Some angle grinders have M8 side-handle holes, but the holder they are bolted to has an eye for M10. This small adapter centres the thinner bolt.

- Eye: 10.5 mm bore through aluminium about 6 mm thick, flat on both sides.
- Bolt: M8 x 25 with a hexagon head 13 mm across flats; an M8 nut may tighten from the other side.
- Radial load: 210 N per bolt, with vibration.
- The user fits and removes it by hand, and it must not fall through the eye.
- Two per stand, 40,000 a year, at the lowest possible cost.

Cost and quantity speak for an injection moulding in PA6-GF30, which also damps some vibration; but a moulded flange cannot bear the bolt's clamp, as shown below. So the bush is turned from free-cutting steel and zinc-plated, though that costs more. The load is mild: 210 N over 8 x 5.5 mm is about 5 MPa.

The sleeve is 10.3 mm outside, a hand fit in the 10.5 mm eye, and its bore is 8.3 mm for the bolt. That leaves a wall of 1 mm. It is 5.5 mm long, shorter than the eye is thick, so a nut and washer on the far side tighten on the aluminium and not on the sleeve's end.

A flange of 15 mm diameter and 1.5 mm thickness stops it from falling through and lies under the bolt head. There it is clamped, and that is why it is steel: 10 N·m on the M8 thread pulls with about 6 kN, and between the edge of the 10.5 mm eye and that of the head's bearing face, about 11.6 mm across, only some 20 mm² carry it. That is about 300 MPa, where PA6-GF30 bears 100 to 180 MPa, so a moulded flange would crush and the bolt could work loose under vibration. The steel flange holds, and spreads the clamp to a ring about 13.3 mm across. Some 52 mm² of the aluminium then carry it at about 115 MPa, and the die-cast eye yields at about 160 MPa. A chamfer of 0.5 mm opens the bore to 9.3 mm under the head, because the bolt's fillet there can be 9.2 mm across and would otherwise ride on the steel edge.

The nut would press on as narrow a ring of the aluminium, so an M8 washer of 16 mm diameter goes under it. The designer of the stand's fasteners is asked to add one, 1.6 mm thick, for each bolt. Past the nut the bolt still has 25 - 1.5 - 6 - 1.6 - 6.8 = 9.1 mm for the grinder's thread, more than its own diameter.

The part in CadQuery (millimetres):

```python
"""M8 bush, turned from zinc-plated steel. Its flange stands on z = 0."""

import cadquery as cq

BUSH_D, BUSH_L, BUSH_FLANGE_D, BUSH_FLANGE_T = 10.3, 5.5, 15, 1.5  # for an M8 bolt in the holder's M10 eye


BORE_CHAMFER = 0.5  # clears the fillet under the bolt head

d = 8
bore_r = d / 2 + 0.15

bush = (
    cq.Workplane("XZ")
    .polyline(
        [
            (bore_r, -BUSH_L),
            (BUSH_D / 2, -BUSH_L),
            (BUSH_D / 2, 0),
            (BUSH_FLANGE_D / 2, 0),
            (BUSH_FLANGE_D / 2, BUSH_FLANGE_T),
            (bore_r + BORE_CHAMFER, BUSH_FLANGE_T),
            (bore_r, BUSH_FLANGE_T - BORE_CHAMFER),
        ]
    )
    .close()
    .revolve(360, (0, 0, 0), (0, 1, 0))
)

result = bush
```
